Through a hatch in a robot's flat 2.5 mm plastic deck a battery of 78 × 126 mm is changed, and this raised frame, fixed round a deck hole of 95 × 145 mm with R10.5 corners, gives the hatch cover its seat and must stay tight for an hour under 1.5 m of water. With the hole's centre on the deck's top as datum, the cover's flat land comes down to 7 mm above the deck, its locating frame of 89 × 139 mm reaches 11 mm below, and its two M4 latch studs stand at ±86 mm on the long axis and end 1.5 mm above the deck. A sponge band 4 mm thick and 4 mm wide has to be held and squeezed to 2.5 mm, the cover's skirt leaves 130 × 270 mm inside, and 12 are made a year.

One piece has to locate in the deck, hold the sponge and take the latches. At twelve a year I print it flat in PA12, then seal the pores with epoxy and paint it.

- **Opening:** 90 × 140 mm passes the battery with 6 mm to spare at its tightest and guides the cover's frame with 0.5 mm a side.
- **Skirt:** 2 mm thick, it centres the piece in the deck hole with 0.5 mm all round. It reaches 15 mm down, past the end of the cover's frame.
- **Land:** 112 × 162 mm and 7 mm high, it has a wide flat foot for glue. The cover stops on it, so the latches can't crush the seal.
- **Groove:** 2.5 mm deep, it sets the squeeze at 1.5 of 4 mm. Its 5.5 mm width lets the band spread.
- **Ears:** 20 mm wide, they run out to 196 mm overall and hold M4 threaded inserts outside the seal, so the studs open no way in for water.

CAD program (FreeCAD, mm):

```python
"""Coaming."""

import FreeCAD as App
import Part
from FreeCAD import Vector

SIDES = (-1, 1)
WALL = 2
GASKET_GAP = 2.5
WING_Y = 86
HATCH_OPENING, HATCH_GASKET_WIDTH = (90, 140), 4
COAMING_SIZE = (112, 196)
COAMING_HEIGHT = 7
COAMING_SKIRT = 15


def rods(places, d, z0, z1):
    return [Part.makeCylinder(d / 2, abs(z1 - z0), Vector(x, y, min(z0, z1))) for x, y in places]


def pad(size, r, z0, z1):
    box = Part.makeBox(size[0], size[1], abs(z1 - z0), Vector(-size[0] / 2, -size[1] / 2, min(z0, z1)))
    corners = [e for e in box.Edges if abs(e.CenterOfMass.z - (z0 + z1) / 2) < 1e-6]
    return box.makeFillet(r, corners)


WINGS = [(0, s * WING_Y) for s in SIDES]
grown = lambda size, by: (size[0] + 2 * by, size[1] + 2 * by)


def hatch_land(z0, z1):
    """Where coaming and cover meet, with an ear for each latch."""
    land = pad((COAMING_SIZE[0], HATCH_OPENING[1] + COAMING_SIZE[0] - HATCH_OPENING[0]), 20, z0, z1)
    return land.fuse(pad((20, COAMING_SIZE[1]), 8, z0, z1)).removeSplitter()


p = hatch_land(0, COAMING_HEIGHT)
p = p.fuse(pad(grown(HATCH_OPENING, WALL), 8 + WALL, -COAMING_SKIRT, 0)).removeSplitter()
p = p.cut(pad(HATCH_OPENING, 8, -COAMING_SKIRT, COAMING_HEIGHT))
# groove for the gasket
groove = pad(grown(HATCH_OPENING, 4.5 + HATCH_GASKET_WIDTH), 12.5 + HATCH_GASKET_WIDTH, COAMING_HEIGHT - GASKET_GAP, COAMING_HEIGHT)
groove = groove.cut(pad(grown(HATCH_OPENING, 3), 11, COAMING_HEIGHT - GASKET_GAP, COAMING_HEIGHT))
p = p.cut(groove)
for hole in rods(WINGS, 5, 0, COAMING_HEIGHT):
    p = p.cut(hole)

result = p.removeSplitter()
Part.show(result)
```
